This piece is the main half of a toy robot's forearm, 50,000 a year; x runs from the elbow axis to the wrist, y up, and z sideways from the plane where a cover closes it from x = 18 mm on, with 2.6 mm screw holes at (21.5, ±7.4) and (101, 5.5) and a 2.9 mm socket for a peg's end at (110, −5). A 7 mm elbow pin seats its head at z = 20.5 and must turn with the arm by a key 1.6 mm wide, 3 mm deep and reaching 4.7 mm from the axis, the upper arm lies 0.15 mm beyond z = 0, and a cylinder rod 4.5 mm thick comes from below, slanting in from the elbow's side by up to 38° as the arm swings, and pushes up to 57 N on a 4 mm cross pin at (46, −4.5) that reaches z = 11. A wrist bracket 12 mm thick, centred on z = 0, has holes of 5.3 mm at (101, 5.5) and 3.1 mm at (110, −5), the tool's tip is 271 mm out, and a 4 mm tube runs along the top, held at x = 9 by a clip with a 4 mm neck.

If the tool is held fast, the 57 N push bends the arm by about 2.2 N m just past the cross pin. Closed by its cover, a box of about 18 × 24 mm with 1.6 mm walls carries that at about 3 MPa, so ABS will do. I mould it as a half shell, open at the rim.

It is 19 mm deep at the elbow, where it stands beside the upper arm, and slopes to 9 mm by x = 37. A boss gives the elbow pin a seat 20.5 mm long, with a slot for its key. A stiff boss takes the cross pin, and a slot underneath lets the rod in.

At the wrist a 5.2 mm boss reaches 10 mm into the bracket's larger hole and a 3 mm peg passes through the other. They carry the load, and the screw only closes the shells. On top, a bridge leaves about 3.8 mm for the 4 mm tube, which holds it lightly, and a notch in the rim takes the clip.

The part in build123d (millimetres):

```python
"""Forearm."""

from math import asin, atan2, copysign, cos, hypot, radians, sin, tan, tau
from build123d import *

WALL = 1.6
RIB = 1.1
DRAFT, RIB_DRAFT = 1.0, 0.6
PLAY = 0.3  # across a running fit
PILOT = 1.8
BOSS = 5.2
HEAD_ROOM = 4.9
PEG = 3.0
TUBE_D = 4.0
LIFT_ROD = 4.5
TRUNNION_D = 4.0
ELBOW_EYE = (46, -4.5)
HEAD_R = 13
ELBOW_PIN_D = 7
FORE_HALF, FORE_TIP_HALF, FORE_HEAD_TOP, TIP_HALF = 9, 11.5, 20.5, 6
FORE_SCREWS, TIP_SCREW, TIP_PEG = [(21.5, 7.4), (21.5, -7.4)], (101, 5.5), (110, -5)
FORE_CLIP = (9, 16.5)
BRIDGE_X, BRIDGE_Y, BRIDGE_FIN, TUBE_HOOK = (59, 66, 78, 85), 15.7, 1.2, 85  # the tube lies a little squeezed under the bridge, and leaves under a hook


def sides(profile):
    """For each corner: its point, its radius, the ways of the side before and after it, and the angle that it turns."""
    points = [Vector(*corner[:2]) for corner in profile]
    for k, corner in enumerate(profile):
        before, after = (points[k] - points[k - 1]).normalized(), (points[(k + 1) % len(points)] - points[k]).normalized()
        yield points[k], corner[2] if len(corner) > 2 else 0, before, after, atan2(before.cross(after).Z, before.dot(after))


def inset(profile, by):
    """The profile, moved in by so much all round."""
    if len(profile) == 1:
        return [(*profile[0][:2], profile[0][2] - by)]
    hand, moved = copysign(1, sum(side[4] for side in sides(profile))), []
    for point, radius, before, after, turn in sides(profile):
        corner = point + Vector(0, 0, hand).cross(before + after) * by / (1 + cos(turn))
        radius = radius and radius - by * copysign(1, turn * hand)
        moved.append((corner.X, corner.Y, radius if radius > 0.6 else 0))
    return moved


def sketch(profile, z=0):
    if len(profile) == 1:
        return Face(Wire.make_circle(profile[0][2], Plane((*profile[0][:2], z))))
    corners, edges = [], []
    for point, radius, before, after, turn in sides(profile):
        point, back = point + Vector(0, 0, z), radius * tan(abs(turn) / 2)
        middle = point + (after - before).normalized() * radius * (1 / cos(turn / 2) - 1) if radius else None
        corners.append((point - before * back, middle, point + after * back))
    for (start, middle, end), (onward, _, _) in zip(corners, corners[1:] + corners[:1]):
        if middle is not None:
            edges.append(Edge.make_three_point_arc(start, middle, end))
        if (onward - end).length > 1e-5:
            edges.append(Edge.make_line(end, onward))
    return Face(Wire(edges))


def circle(at, d):
    return [(*at, d / 2)]


def circles(places, d):
    return [circle(at, d) for at in places]


def rect(x0, x1, y0, y1, r=0):
    return [(x0, y0, r), (x1, y0, r), (x1, y1, r), (x0, y1, r)]


def belt(*wheels):
    """The profile that runs anticlockwise round circles (x, y, radius); a radius of 0 is a corner, a negative one a hollow."""
    ways = [atan2(b[1] - a[1], b[0] - a[0]) - asin((b[2] - a[2]) / hypot(b[0] - a[0], b[1] - a[1])) for a, b in zip(wheels, wheels[1:] + wheels[:1])]
    profile = []
    for k, (x, y, r) in enumerate(wheels):
        turn = (ways[k] - ways[k - 1]) % tau - tau * (r < 0)
        parts = 2 if r and abs(turn) > 2 else 1
        for n in range(parts):
            way, out = ways[k - 1] + turn * (n + 0.5) / parts, r / cos(turn / parts / 2)
            profile.append((x + out * sin(way), y - out * cos(way), abs(r)))
    return profile


def strip(a, b, width):
    across = Vector(a[1] - b[1], b[0] - a[0]).normalized() * width / 2
    return [(p[0] + s * across.X, p[1] + s * across.Y) for p, s in ((a, -1), (b, -1), (b, 1), (a, 1))]


def polar(radius, angle, about=(0, 0)):
    return about[0] + radius * cos(radians(angle)), about[1] + radius * sin(radians(angle))


def drafted(profile, z0, z1, draft=DRAFT, on=Plane.XY, edge=0):
    """The profile at z0, extruded to z1 and narrowing by the draft; edge chamfers its tip."""
    prism = Solid.extrude(sketch(profile, z0), (0, 0, z1 - z0))
    if draft:
        prism = prism.draft([face for face in prism.faces() if abs(face.normal_at().Z) < 0.5], Plane((0, 0, z0), z_dir=(0, 0, z1 - z0)), draft)
    return on * (eased(prism, edge, z1 - z0) if edge else prism)


def eased(solid, edge, way=1):
    """Chamfers the edges between a solid's walls and its crown."""
    crown = [e for face in solid.faces() if face.normal_at().Z * copysign(1, way) > 0.25 for e in face.edges()]
    return solid.chamfer(edge, None, [e for e in crown if sum(e.is_same(other) for other in crown) == 1])


def through(profile, on, reach=300):
    return drafted(profile, -reach, reach, 0, on)


def crowned(profile, z0, heights, on=Plane.XZ, edge=0, draft=DRAFT):
    """A drafted extrusion from z0, cut to a line of (along, z) heights that is drawn on a plane across it."""
    top = max((z for _, z in heights), key=lambda z: abs(z - z0))
    way = copysign(1, top - z0)
    below = through([(heights[0][0], z0 - way), *heights, (heights[-1][0], z0 - way)], on)
    solid = (drafted(profile, z0, top + way, draft) & below).solids()[0]
    return eased(solid, edge, way) if edge else solid


def several(profiles):
    return profiles if isinstance(profiles[0], list) else [profiles]


def pad(profiles, z0, z1, draft=DRAFT, on=Plane.XY, edge=0, mode=Mode.ADD):
    """One profile or several, from the root at z0 to the tip at z1."""
    add([drafted(profile, z0, z1, draft, on, edge) for profile in several(profiles)], mode=mode)


def pocket(profiles, z0, z1, draft=DRAFT, on=Plane.XY, edge=0):
    """One profile or several, from the mouth at z0 to the floor at z1."""
    pad(profiles, z0, z1, draft, on, edge, Mode.SUBTRACT)


def pin_draft(z0, z1, on):
    """Pins and holes are drafted if they are long and lie along the mould's pull."""
    return RIB_DRAFT if abs(z1 - z0) > 3 and abs(on.z_dir.Z) > 0.5 else 0


def holes(places, d, z0, z1, on=Plane.XY, lead=0):
    """Cored holes of that size at the mouth, z0, which lead chamfers."""
    pocket(circles(places, d), z0, z1, pin_draft(z0, z1, on), on)
    if lead:
        pocket(circles(places, d + 2 * lead), z0, z0 + copysign(lead, z1 - z0), 45, on)


def bearing(at, d, z0, z1, lead=0):
    """A cored hole of that size at its narrow end, z1."""
    holes([at], d + 2 * abs(z1 - z0) * tan(radians(RIB_DRAFT)), z0, z1, lead=lead)


def pegs(places, d, z0, z1, on=Plane.XY, straight=False):
    """Pins of that size at the root, z0, with a lead-in at z1. One that is pressed in is straight."""
    pad(circles(places, d), z0, z1, 0 if straight else pin_draft(z0, z1, on), on, edge=0.3)


def ribs(lines, z0, z1, on=Plane.XY, tip=RIB):
    pad([strip(a, b, tip + 2 * abs(z1 - z0) * tan(radians(RIB_DRAFT))) for a, b in lines], z0, z1, RIB_DRAFT, on)


def spokes(at, r0, r1, angles):
    return [(polar(r0, angle, at), polar(r1, angle, at)) for angle in angles]


FORE_TIP = [(102.5, -11.5), (120.5, -11.5, 1.5), (103.5, 17.5, 2), (94, 15.5), (88.5, 11.2)]
FORE_MOUTH = [(94.5, 9), (94.5, 22), (125, 22), (125, -9.7), (110, -9.7)]


def forearm_shell(side, outline, heights):
    boss = circle(ELBOW_EYE, 17)
    add(crowned(outline, 0, [(x, side * z) for x, z in heights], edge=1))
    pad(FORE_TIP, 0, side * FORE_TIP_HALF, edge=0.7)
    pad(boss, side * 6.5, side * 13.5, edge=0.8)
    add(crowned(inset(outline, WALL), 0, [(x, side * (z - WALL - 0.1)) for x, z in heights]), mode=Mode.SUBTRACT)
    pocket(inset(FORE_TIP, WALL), 0, side * (FORE_TIP_HALF - WALL))
    pocket(circle(ELBOW_EYE, 11.2), side * 6.4, side * (13.5 - WALL))
    pocket(FORE_MOUTH, 0, side * (TIP_HALF + 0.05))
    pocket(rect(ELBOW_EYE[0] - 12.3, ELBOW_EYE[0] + 4.7, -13, -7), 0, side * (LIFT_ROD / 2 + 0.5), 0)
    pad(circle(ELBOW_EYE, 7.4), side * 12.5, side * (LIFT_ROD / 2 + 0.2))
    holes([ELBOW_EYE], TRUNNION_D + PLAY, side * (LIFT_ROD / 2 + 0.2), side * (13.5 - WALL), lead=0.3)
    holes([(ELBOW_EYE[0], ELBOW_EYE[1] + 5.2)], 2.2, side * 13.5, side * 10)
    ribs([((x, -10.3), (x, 10.9)) for x in (58, 72, 86)] + [((58, y), (86, y)) for y in (-2.5, 4)], side * (FORE_HALF - 1), side * 1.5)
    a, b, c, d = BRIDGE_X
    pad([(a, 11.4), (d, 11.2), (c + 0.6, BRIDGE_Y + 1.4), (b - 0.6, BRIDGE_Y + 1.4)], 0, side * BRIDGE_FIN, 0)
    pad(rect(b, c, BRIDGE_Y, BRIDGE_Y + 1.4), side * BRIDGE_FIN, side * (BRIDGE_FIN + TUBE_D + 1), RIB_DRAFT)
    pad([(TUBE_HOOK + 1, BRIDGE_Y), (90.5, BRIDGE_Y, 1.8), (91.5, 12), (102, 16), (102, 17.2), (TUBE_HOOK + 2, 17.4), (TUBE_HOOK + 1, 16.8)], side * (FORE_TIP_HALF - 2.3), side * (FORE_TIP_HALF - 0.7), 0)
    pad(circles([TIP_SCREW], 7.6) + circles([TIP_PEG], 5.6), side * (FORE_TIP_HALF - 1), side * TIP_HALF)


outline = belt((0, 0, HEAD_R), (106, -10.5, 0), (96, 11.5, 0))
heights = [(-20, FORE_HEAD_TOP - 1.5), (13, FORE_HEAD_TOP - 1.5), (37, FORE_HALF), (125, FORE_HALF)]
with BuildPart() as arm:
    forearm_shell(1, outline, heights)
    pad(circle((0, 0), 22), FORE_HEAD_TOP - 2, FORE_HEAD_TOP, 12)
    pad(circle((0, 0), ELBOW_PIN_D + 4.4), FORE_HEAD_TOP - 2, 0, RIB_DRAFT)
    ribs(spokes((0, 0), 5, HEAD_R - 1, (110, 180, 250, 310)), FORE_HEAD_TOP - 2.5, 0.5)
    bearing((0, 0), ELBOW_PIN_D + 0.18, FORE_HEAD_TOP, 0, lead=0.3)
    pocket(rect(0, ELBOW_PIN_D / 2 + 1.4, -0.85, 0.85), FORE_HEAD_TOP, FORE_HEAD_TOP - 3.3, 0)
    inside = crowned(inset(outline, 1.2), 0, [(x, z - 1.2) for x, z in heights])
    add([drafted(rect(x - 2.7, x + 2.7, *sorted((y - copysign(2.7, y), y + copysign(6, y)))), 17, 0) & inside for x, y in FORE_SCREWS])
    holes(FORE_SCREWS, PILOT, 0, 11)
    pad(circle(TIP_SCREW, BOSS), TIP_HALF, -TIP_HALF + 2, RIB_DRAFT)
    holes([TIP_SCREW], PILOT, -TIP_HALF + 2, 7)
    pocket(circle(TIP_SCREW, HEAD_ROOM), FORE_TIP_HALF, 8.5)
    pegs([TIP_PEG], PEG, TIP_HALF, -9)
    pocket(rect(FORE_CLIP[0] - 2, FORE_CLIP[0] + 2, 9, 15), 0, 9, 0)

result = arm.part
```
